This is the right half of a small housing that rides on a mower's bail, the wire lever held while mowing. The datum is the bail's pivot: x forward, y up the bail, z right from the parting of the halves. The 7 mm wire runs along the pivot axis to z = 27, up to y = 62 there, then crosses into the left half. A 3 mm thick latch turns on the pivot, centred on z = 0, and must stay in line with a 5 mm pin at x = 18. The pin slides 8 mm along y under a button of 22 mm diameter, whose foot at y = 115 has a 26 mm rim, 2.5 mm high, that keeps it in the housing; its 10 mm coil spring stands on a seat at y = 74. When coupled, the pin takes 45 N sideways at y = 54. A second spring's 1.6 mm wire end points right at (22.6, -8.2), up to z = 23.5. The left half has 2.5 mm screw pilots at (-10.5, 108), (29.5, 90), (31, 58) and (-9.5, -13). Rain and sun; 100,000 a year.

I make it a shell of black, UV-stabilised polypropylene with 2.2 mm walls, 24 mm deep, with all its inner features standing toward the parting so that the mould opens straight. Over the bail's crank it bulges to 33.5 mm, because the wire runs at z = 27. A boss with a 7.3 mm bore and a slot beside it takes the wire, so the half drops over it and swings with the bail.

Two cross ribs serve the button. The one at y = 74 has half of a 5.3 mm hole; it steadies the pin against the 45 N, carries the spring, and shares that load with the other half. The upper one stops the button after 8 mm. Another rib ends 0.3 mm from the latch and keeps its nose in line with the pin.

A small boss with a 2.4 mm hole holds the second spring's end. Four posts have 3.6 mm clearance holes, and the screws go in from this side. Each hole has a flat recess for the head, 8.4 mm across and down to z = 23, where the post carries the whole head. On the outer face itself none of the heads would have a full seat: at (-10.5, 108) and (-9.5, -13) the 7 mm rounding of the outer edge begins at the screw's middle, so half of the 7 mm head would hang over it, with up to 1 mm of air beneath. At (31, 58) nearly half would hang over, with up to 0.7 mm of air, and at (29.5, 90) the head's edge, with 0.2 mm.

The part in FreeCAD (millimetres):

```python
"""Start cover right."""

from math import atan2, copysign, cos, degrees, radians, sin, tan
import FreeCAD as App
import Part
from FreeCAD import Vector


def polar(r, angle, about=(0, 0)):
    return about[0] + r * cos(radians(angle)), about[1] + r * sin(radians(angle))


def outline(*corners):
    """A closed outline through corners (x, y, radius), anticlockwise.

    It is a list of arcs (centre, radius, start, turn), joined by straight lines;
    the radius and turn of a hollow corner are negative.
    """
    headings = []
    for i, (x, y, radius) in enumerate(corners):
        headings.append(degrees(atan2(y - corners[i - 1][1], x - corners[i - 1][0])))
    arcs = []
    for i, (x, y, radius) in enumerate(corners):
        heading = headings[i]
        turn = (headings[(i + 1) % len(corners)] - heading + 180) % 360 - 180
        r = copysign(radius, turn)
        tangent = polar(-r * tan(radians(turn / 2)), heading, (x, y))
        arcs.append((polar(r, heading + 90, tangent), r, heading - 90, turn))
    return arcs


def inset(arcs, by):
    return [(centre, r - by, start, turn) for centre, r, start, turn in arcs]


def wire_at(arcs, z):
    """The outline as a wire at the level z."""
    points = [
        [Vector(*polar(r, start + turn * k / 2, centre), z) for k in range(3)]
        for centre, r, start, turn in arcs
    ]
    edges = []
    for i, (a, b, c) in enumerate(points):
        edges.append(Part.LineSegment(points[i - 1][2], a).toShape())
        edges.append(Part.Arc(a, b, c).toShape())
    return Part.Wire(edges)


def drafted(arcs, z0, z1, draft=1, edge=0):
    """The outline at z0 drawn to z1, narrowing by draft, with the far edge rounded."""
    far = inset(arcs, abs(z1 - z0) * tan(radians(draft)))
    solid = Part.makeLoft([wire_at(arcs, z0), wire_at(far, z1)], True, True)
    if edge:
        rim = [e for e in solid.Edges if all(abs(v.Z - z1) < 1e-4 for v in e.Vertexes)]
        solid = solid.makeFillet(edge, rim)
    return solid


def oblong(length, width, radius, at=(0, 0)):
    x, y = at
    return outline(
        (x - length / 2, y - width / 2, radius),
        (x + length / 2, y - width / 2, radius),
        (x + length / 2, y + width / 2, radius),
        (x - length / 2, y + width / 2, radius),
    )


def cones(places, r0, r1, z0, z1):
    """Upright cones at places, of radius r0 at z0 and r1 at z1."""
    return Part.makeCompound([Part.makeCone(r0, r1, z1 - z0, Vector(x, y, z0)) for x, y in places])


def cored(places, d, narrow, wide):
    """Moulded holes, d across at the level narrow, with draft down toward the level wide."""
    return cones(places, d / 2 + (narrow - wide) / 100, d / 2, wide, narrow)


BAIL_D = 7
SHELL = 2.2
START_Y = 170
START_H = 24
JOG = (143, 62)
BULGE_H = START_Y - JOG[0] + 6.5
START_PLAN = outline((-18, -22, 12), (52, -22, 14), (52, 38, 14), (39, 54, 12), (39, 120, 8), (-18, 120, 9))
START_SCREWS = [(-10.5, 108), (29.5, 90), (31, 58), (-9.5, -13)]
PIN_X = 18
PIN_D = 5
BUTTON_STROKE = 8
BUTTON_Y = 114.8
PIN_RIB = 74
LATCH_T = 3
LATCH_WAY, LATCH_GUIDE = LATCH_T / 2 + 0.3, oblong(32, 2, 0.5, (22, 42))  # a rib in each cover keeps the latch's nose in line with the pin
SPRING_D, SPRING_TIP = 1.6, (24, -20)  # the spring's wire and the (radius, angle) of its leg's tip
SPRING_EYE, SPRING_BOSS_Z = 2.4, 16.8  # a boss takes the whole of the spring's straight end


def start_form(t):
    """The cover's body on +z; it bulges over the bail's crank."""
    body = drafted(inset(START_PLAN, t), 0, START_H - t, 2, 7 - t)
    bulge = drafted(inset(oblong(15, JOG[1] + 18, 7, (0, JOG[1] / 2)), t), 15, BULGE_H - t, 2, 4 - t)
    return body.fuse(bulge)


cover = start_form(0).cut(start_form(SHELL))

for y, d in ((PIN_RIB, PIN_D + 0.3), (BUTTON_Y - BUTTON_STROKE, 11)):  # ribs guide the pin, seat its spring and stop the button
    cover = cover.fuse(drafted(oblong(19, 2, 0.5, (PIN_X - 1.5, y - 1)), START_H - 1, 0, 0.6))
    cover = cover.cut(Part.makeCylinder(d / 2, 4, Vector(PIN_X, y + 1, 0), Vector(0, -1, 0)))

cover = cover.fuse(cones(START_SCREWS, 3.7, 4, 0, START_H - 1))
cover = cover.cut(cored(START_SCREWS, 3.6, START_H, 0))
cover = cover.cut(cones(START_SCREWS, 4.2, 4.3, START_H - 1, START_H + 1))  # flat seats for the screws' heads, level with the posts' ends

roof = BULGE_H - SHELL
cover = cover.fuse(drafted(LATCH_GUIDE, START_H - 1, LATCH_WAY, 0.6))
cover = cover.fuse(cones([(0, 0)], 6.2, 6.5, LATCH_WAY, roof).common(start_form(1)))
cover = cover.cut(cored([(0, 0)], BAIL_D + 0.3, roof, 0))
cover = cover.cut(drafted(oblong(8.2, 20, 0.5, (0, 10)), 0, roof, 0.6))

# the middle of a hole on whose side the spring's stub bears
reach, angle = SPRING_TIP
eye = polar(reach, angle + degrees((SPRING_EYE - SPRING_D) / 2 / reach))
cover = cover.fuse(cones([eye], 2.9, 3, SPRING_BOSS_Z, START_H - 1))
cover = cover.cut(cored([eye], SPRING_EYE, START_H, SPRING_BOSS_Z))

# the way through the wall for the button
cover = cover.cut(Part.makeCylinder(11.2, 10, Vector(PIN_X, 124, 0), Vector(0, -1, 0)))

result = cover.removeSplitter()
Part.show(result)
```
